The boom of a workshop jib crane lies across a box head. Under load, the crane's pivot drags the boom backward over the head. This part sits under the boom, in front of the head, and stops that.

- **Boom:** the flat underside of an I-beam flange, 127 mm wide, level with the top edge of the head's front plate. It must seat flat on that edge.
- **Head:** a front plate 20 mm thick. It has two 22 mm holes for M20 bolts, 45 mm below its top edge and 38 mm either side of the boom's centre.
- **Gap:** packing 1 to 5 mm thick, nominally 3 mm, goes between the front plate and this part, to take up welding errors.
- **Load:** up to 49 kN level, pressing the part against the head.
- **Room:** the trolley comes no closer than 177 mm to the front plate.
- **Use:** indoors, dusty and unheated; cost matters.
- **Quantity:** 200 a year.

One face has to lie under the flange and the other against the head, at right angles. Stock angle already has that shape, so I saw 75 × 75 × 10 mm angle to length, drill two holes and weld it to the boom.

The length is 170 mm. It stands out 21.5 mm on each side of the flange, which gives room for fillets along the flange's edges. A third seam runs along the toe. There is none at the heel, because a bead there would keep the boom off its seat.

The three seams add up to 2 × 75 + 127 = 277 mm. With 8 mm fillets, 5.7 mm at the throat, 49 kN gives 31 MPa. Plain S235 is enough, at a limit of 0.6 × 235 = 141 MPa.

The 22 mm holes sit 45 mm below the heel. That leaves 19 mm of steel under them, and the M20 bolt heads stay clear of the upper leg.

The part in FreeCAD (millimetres):

```python
"""Boom cleat."""

import FreeCAD as App
import Part
from FreeCAD import Vector

BOOM_HOLE = 22  # for M20
CLEAT_LEG, CLEAT_T, CLEAT_L = 75, 10, 170
CLEAT_HOLES = [(y, -45) for y in (-38, 38)]
reach = CLEAT_LEG
leg = CLEAT_LEG
wall = CLEAT_T
length = CLEAT_L
holes = CLEAT_HOLES
hole_d = BOOM_HOLE

# without the rolled root radius
part = Part.makeBox(reach, length, wall, Vector(0, -length / 2, -wall))
part = part.fuse(Part.makeBox(wall, length, leg, Vector(0, -length / 2, -leg)))
part = part.removeSplitter()

for y, z in holes:
    part = part.cut(Part.makeCylinder(hole_d / 2, wall, Vector(0, y, z), Vector(1, 0, 0)))

result = part
Part.show(result)
```
